A glazed cleanroom door is a thin steel pan with a screwed-on back plate. This part stiffens the hinge side from within and receives the screws there.

Datum: the vertical line of hinge screws, at the door's mid-height.
- Room between pan and back plate is 10 mm deep. The pan's side wall is 16.5 mm to one side of the datum line, and the pane's edge 11 mm to the other. The pane needs 3 mm free to grow.
- Hinge screws, M5, enter from the front at heights ±12.5, ±397.5 and ±422.5 mm, reaching 8 mm in.
- Back plate screws, M4, enter from behind at 0, ±218.5 and ±437 mm.
- Horizontal stiffeners 16 mm wide meet it at heights ±437 mm and must join it rigidly.
- Foam along the door pushes with 0.08 N per mm. The top hinge pulls with 100 N.

400 are needed each year.

Sawn flat bar does this job with no shaping beyond holes. I use 16 x 10 mm S235, which welds easily to the horizontal bars, and zinc plate it because it sits hidden in the door.

The 10 mm depth fills the space between pan and back plate, so screws clamp solid metal from both sides. The 16 mm width leaves exactly the 3 mm that the pane needs. The length is 890 mm, so that each end finishes flush with the outer edge of the horizontal bar that butts against it.

Between hinges 410 mm apart, the foam bends the bar alone by about 0.1 mm (5wL⁴/384EI, I = 1,333 mm⁴). That is small enough to keep a soft seal even.

Eleven holes are tapped through in one line: six M5 for the hinges and five M4 for the back plate. The closest pair is 12.5 mm apart, so a single drilling jig covers them all.

The part in build123d (millimetres):

```python
"""Hinge core."""

from build123d import *

PANE = 6
TAPE_FITTED = 2
CAVITY = PANE + 2 * TAPE_FITTED
CORE_W = 16
CORE_TOP = 437
STILE_SCREWS = [i * CORE_TOP / 2 for i in range(-2, 3)]
HINGE_YS = (-410, 0, 410)
HINGE_SCREWS = (-12.5, 12.5)
HINGE_SCREW_YS = [y + s for y in HINGE_YS for s in HINGE_SCREWS]
HINGE_CORE_HOLES = [(0, v, 4) for v in STILE_SCREWS] + [(0, v, 5) for v in HINGE_SCREW_YS]
ON = (Align.CENTER, Align.CENTER, Align.MIN)


def circles(holes):
    with BuildSketch() as sketch:
        for u, v, d in holes:
            with Locations((u, v)):
                Circle(d / 2)
    return sketch.sketch


length = 2 * CORE_TOP + CORE_W
holes = HINGE_CORE_HOLES

with BuildPart() as bar:
    Box(CORE_W, length, CAVITY, align=ON)
    extrude(circles(holes), CAVITY, mode=Mode.SUBTRACT)

result = bar.part
```
